- Sits inside a telescopic arm's outer tube, and carries both the gearmotor and the bearings of the screw that drives the telescope.
- Tube: 40 mm square inside, 2.5 mm wall. The block is held by one M4 screw through each wall, 6.8 mm from the motor's mounting face, which is the datum.
- Motor: 32 mm diameter, 14 mm pilot, four M3 on an 11 mm radius.
- Two bearings, 32 mm outside and 9 wide, start 9 and 22 mm from the datum.
- A cap with a 4 mm spigot closes the far end and holds the outer bearing; four M4 at ±14 mm.
- Push and pull along the screw: 480 N, 640 N at peak.
- The motor and screw come out of the tube as one unit.
- 40 a year.

If motor and bearings share one body, the screw stays in line however the tube varies. So this is a single milled block of 6061-T6, 39.76 mm square, which slides into the 40 mm tube with 0.12 mm a side.

It is 35 mm long: a 5 mm wall for the motor, 4 mm of room for its screw heads, then a 32 mm bore for the two bearings and the cap's spigot. The room ahead of the bearings is 29 mm across, and its step stops the first outer ring. Pilot and bearing bore are cut in one clamping.

The four side screws share the thrust, 640 / 4 = 160 N each, so the 5 mm or so of thread beside that recess is ample. The cap's M4 threads use the corners of the square, where there is still 1.8 mm between thread and bore. It needs no coating inside the closed tube.

CAD program (CadQuery, mm):

```python
"""Thrust block."""

import cadquery as cq

LEAD_IN = 0.5
LARGE = dict(bore=32, cap_screw=14, pilot=14, screw=3, screw_r=11, wall=5, recess=4)
OUTER_TUBE = (45, 45, 2.5, 4)
THRUST_L = 35
PITCH = {4: 0.7}
CLEAR = {3: 3.4}
TUBE_PLAY = 0.12  # a side; each batch of tube is measured, and what goes into it is finished to suit by the cutter's offset


def tap(d, depth):
    """A blind thread, with its drilled hole three pitches deeper."""
    core, floor = (d - PITCH[d]) / 2, depth + 3 * PITCH[d]
    return (
        cq.Workplane("XZ")
        .polyline([(0, 0), (d / 2, 0), (d / 2, -depth), (core, -depth), (core, -floor), (0, -floor - 0.6 * core)])
        .close()
        .revolve(360, (0, 0, 0), (0, 1, 0))
    )


def motor_seat(size, end):
    """Along Z: the wall that takes the gearmotor, room for its screws, and the bearings' bore out to end."""
    wall = size["wall"]
    shoulder = wall + size["recess"]
    pilot_r, recess_r, bore_r = size["pilot"] / 2, (size["bore"] - 3) / 2, size["bore"] / 2
    bore = (
        cq.Workplane("XZ")
        .polyline([
            (0, 0), (pilot_r, 0), (pilot_r, wall),
            (recess_r, wall), (recess_r, shoulder),
            (bore_r, shoulder), (bore_r, end - LEAD_IN),
            (bore_r + LEAD_IN, end), (0, end),
        ])
        .close()
        .revolve(360, (0, 0, 0), (0, 1, 0))
    )
    screws = (
        cq.Workplane("XY")
        .polarArray(size["screw_r"], 45, 360, 4)
        .circle(CLEAR[size["screw"]] / 2)
        .extrude(wall)
    )
    return bore, screws


OUTER_HALF = OUTER_TUBE[0] / 2
OUTER_BORE = OUTER_HALF - OUTER_TUBE[2]
THRUST_SCREW_AT = 6.8

width = 2 * (OUTER_BORE - TUBE_PLAY)
block = (
    cq.Workplane("XY")
    .box(width, width, THRUST_L, centered=(True, True, False))
    .edges("|Z")
    .fillet(2)
)

bore, screws = motor_seat(LARGE, THRUST_L)
block = block.cut(bore).cut(screws)

cap_tap = tap(4, 9)
for x in (-LARGE["cap_screw"], LARGE["cap_screw"]):
    for y in (-LARGE["cap_screw"], LARGE["cap_screw"]):
        block = block.cut(cap_tap.translate((x, y, THRUST_L)))

side_hole = (
    cq.Workplane("YZ", origin=(OUTER_BORE - 8.5, 0, THRUST_SCREW_AT))
    .circle(4 / 2)
    .extrude(8.5)
)
for angle in (0, 90, 180, 270):
    block = block.cut(side_hole.rotate((0, 0, 0), (0, 0, 1), angle))

result = block
```
